- Joins the top of a hollow leg to the underside of a granite beam. Datum: the leg's axis at the beam's underside; x along the beam.
- Leg: tube 80 mm in x by 120 mm in y, 5 mm wall, 30 mm outer corners. It ends 25 mm below the beam.
- Two M8 rods come up inside the leg at y ±45 and must be tightened before the beam is on. They end 1 mm below the beam.
- Beam: four M10 screws come down at x ±22, y ±30 and reach 20 mm below its underside. The beam must return to its place after removal.
- A 4 mm air tube passes down at x 0, y -26.
- Load: up to 930 N down through the leg.
- 60 a year.

Everything here is about fitting three neighbours into 25 mm of height. The flange is a 90 x 120 x 25 mm block of 6061 aluminium, 30 mm high with its spigot, milled from both sides.

Below, a 5 mm spigot of 69.4 x 109.4 mm drops into the tube with 0.3 mm clearance all round and centres it. Above, two pockets, 22 mm across and 12 mm deep, sink the rods' nuts below the beam and leave room for a socket.

The four M10 threads run right through, and the screws use 20 mm of them, twice their diameter. Two reamed 6 mm holes, 50 mm apart, take one round and one diamond pin. They bring the beam back to its place without demanding an exact hole distance.

A 9 mm hole passes the air tube. The block is tumbled and painted, with its top, its underside and all holes masked: paint would close the reamed holes and creep under the clamped faces.

The part in CadQuery (millimetres):

```python
"""Support flange."""

import cadquery as cq

CLEARANCE = {3: 3.4, 4: 4.5, 5: 5.5, 6: 6.6, 8: 9, 10: 11}
DOWEL_D, DOWEL_L, REAMING = 6, 16, 0.2  # ISO 2338 m6 in H7
SHOE_PORT_Y = 26
SUPPORT, SUPPORT_WALL = (80, 120, 30), 5
SUPPORT_FLANGE = (90, 120, 25)
SPIGOT = 5
TIE_Y = 45
TIE_M = 8
TIE_NUT = (22, 12)
BEAM_SCREW_D, BEAM_SCREW_SPACING = 10, (44, 60)
DOWEL_X = 25

width, depth, thick = SUPPORT_FLANGE
ties = [(0, -TIE_Y), (0, TIE_Y)]
dowels = [(-DOWEL_X, 0), (DOWEL_X, 0)]

less = SUPPORT_WALL + 0.3
spigot = (
    cq.Workplane("XY", origin=(0, 0, -thick - SPIGOT))
    .rect(SUPPORT[0] - 2 * less, SUPPORT[1] - 2 * less)
    .extrude(SPIGOT)
    .edges("|Z")
    .fillet(SUPPORT[2] - less)
)

flange = (
    cq.Workplane("XY", origin=(0, 0, -thick))
    .rect(width, depth)
    .extrude(thick)
    .edges("|Z")
    .fillet(2)
    .union(spigot)
)

flange = (
    flange.faces(">Z")
    .workplane(origin=(0, 0, 0))
    .pushPoints(ties)
    .cboreHole(CLEARANCE[TIE_M], *TIE_NUT)
    .pushPoints([(0, -SHOE_PORT_Y)])
    .hole(CLEARANCE[TIE_M])
    # Threads at their major diameter
    .rarray(*BEAM_SCREW_SPACING, 2, 2)
    .hole(BEAM_SCREW_D)
    # Drilled, and reamed a little past the pin's end.
    .pushPoints(dowels)
    .hole(DOWEL_D, (DOWEL_L + 2) / 2)
    .pushPoints(dowels)
    .hole(DOWEL_D - REAMING, (DOWEL_L + 4) / 2 - 0.5)
)

result = flange
```
